One cross shaft drives all four lifting eccentrics of a pallet shuttle. Positions are from the vehicle's centreline, right positive.

A hollow-shaft gearbox, bore 25 with a keyway for an 8 x 7 key, sits from -349 to -249 and hangs on the shaft. A stay on its inner face takes its torque to the hull, 170 behind the shaft, through a bush centred at -246. It delivers 112 N m at full load, chain losses aside. Four chain sprockets, also bored 25 with 8 mm keyways, have hubs 20 long centred at ±371.6 and ±403.4. Each side takes half the torque, and a single sprocket up to 38 N m. All their keyways must line up, since they time the eccentrics.

Self-aligning bearings, 25 bore and 18 wide, start at ±416. The shaft is lowered in from above with everything on it, between side plates whose inner faces are at ±440. Neither shaft nor gearbox may wander sideways. It makes half a turn of the eccentrics at a time, at a ratio of 25 to 15. Quantity: 300 a year.

The bores settle the diameter at 25, so the question is whether that is enough. Each side carries 56 N m. At the weakest section, a 23.9 circlip groove beside the gearbox, that gives 21 MPa in torsion. Bending gives more. The stay's force, 112 / 0.17 = 660 N, comes back on the shaft at -246, which is 179 from the middle of one bearing and 671 from that of the other. It bends the groove with 93 N m, or 69 MPa, and with the torsion that makes an equivalent 78 MPa. The chains, which pull forward and back, add less than a fifth. C45 yields above 300 MPa, which leaves room for the groove's notch effect, so plain C45 will do.

Stiffness matters more, as the gearbox is off centre. The far sprockets lag the near ones by about 0.6 degrees, which is under 0.4 at the eccentrics.

The shaft is 872 long and so passes between plates 880 apart. It is turned, then ground to 24.98, so that bearings and sprockets slide on. Five keyways, 8 wide and 4 deep, are milled in one line: four of 18 for the sprockets and one of 50 for the gearbox, which takes the whole torque.

Four circlip grooves do the locating. Two hold the gearbox, and two just inside the bearings hold the shaft.

The model, in build123d:

```python
"""Lift shaft, along z: z = 0 is the vehicle's centreline, and +z points right."""

from build123d import *

HULL_X = 446  # half width
PLATE = 4
SIDE_T = 6
WALL = HULL_X - SIDE_T
BAY_X = 222
B2205 = (25, 52, 18)
TOOTH_W = 7.2
SPROCKET_L = 20
SHAFT_PLAY = 0.02  # the shaft is ground so far under size, for bearings and sprockets to slide on
KEY, KEY_L, KEY_SUNK, GEARBOX_KEY_L = (8, 7), 18, 4, 50  # DIN 6885
CIRCLIPS = {12: (11.5, 1), 25: (23.9, 1.2), 45: (42.5, 1.75), -32: (33.7, 1.2)}  # DIN 471 and 472: groove, thickness
CHAIN_X = {-1: 397, 1: 378}  # planes of the front and the rear lift chains
SHAFT_D = 25
SHAFT_END = 436
HOUSING_T = 20
HOUSING_DEPTH = 16
SHIM_T = 2  # gap between each bearing's housing and its side plate, to lower the shaft in; a shim fills it afterwards
GEARBOX_W = 100
STAY_T = 6
STAY_BUSH = (8, 22, 12, 16)
LUG = (12, 30)
STAY_X = -BAY_X - PLATE - LUG[0] - STAY_BUSH[3] / 2
GEARBOX_X = STAY_X - STAY_T / 2
HOUSING_X = WALL - SHIM_T
SHAFT_BEARING_X = HOUSING_X - HOUSING_T + HOUSING_DEPTH - B2205[2]
SHAFT_CLIP = SHAFT_BEARING_X - 0.5 - CIRCLIPS[25][1]
SHAFT_CLIPS = (SHAFT_CLIP, -SHAFT_CLIP - CIRCLIPS[25][1], GEARBOX_X + 0.3, GEARBOX_X - GEARBOX_W - 0.3 - CIRCLIPS[25][1])
KEY_SET = (SPROCKET_L - TOOTH_W) / 2  # from a sprocket's teeth to the middle of its key
SHAFT_KEYS = [side * (CHAIN_X[end] - end * KEY_SET) for side in (1, -1) for end in (1, -1)]


def outline(points):
    """A sketch through (x, y) or (x, y, corner radius) points."""
    with BuildSketch() as sketch:
        Polygon(*[p[:2] for p in points], align=None)
        for p in points:
            if len(p) > 2 and p[2]:
                fillet(sketch.vertices().sort_by_distance((p[0], p[1], 0))[0], p[2])
    return sketch.sketch


def turned(profile):
    """A round body about z from (radius, z) points."""
    with BuildPart() as body:
        with BuildSketch(Plane.XZ):
            add(outline(profile))
        revolve(axis=Axis.Z)
    return body.part


def groove(size, at):
    """What a circlip's groove takes out, for a circlip that stands on z = at."""
    d, t = CIRCLIPS[size]
    r0, r1 = (d / 2, size / 2 + 1) if size > 0 else (-size / 2 - 1, d / 2)
    return turned([(r0, at - 0.1), (r1, at - 0.1), (r1, at + t + 0.05), (r0, at + t + 0.05)])


def shaft_profile(d, end):
    r = (d - SHAFT_PLAY) / 2
    return [(0, -end), (d / 2 - 1, -end), (r, 1 - end), (r, end - 1), (d / 2 - 1, end), (0, end)]


def keyways(d, places):
    """What the keyways (middle, length) take out of a shaft along z; they open toward +x."""
    with BuildPart() as ways:
        with BuildSketch(Plane.ZY.offset(KEY_SUNK - d / 2)):
            for middle, length in places:
                with Locations((middle, 0)):
                    SlotOverall(length, KEY[0])
        extrude(amount=-KEY[1])
    return ways.part


GEARBOX_KEY_X = GEARBOX_X - GEARBOX_W / 2
SHAFT_KEYWAYS = [(x, KEY_L) for x in SHAFT_KEYS] + [(GEARBOX_KEY_X, GEARBOX_KEY_L)]

with BuildPart() as shaft:
    add(turned(shaft_profile(SHAFT_D, SHAFT_END)))
    for at in SHAFT_CLIPS:
        add(groove(25, at), mode=Mode.SUBTRACT)
    add(keyways(SHAFT_D, SHAFT_KEYWAYS), mode=Mode.SUBTRACT)

result = shaft.part
```
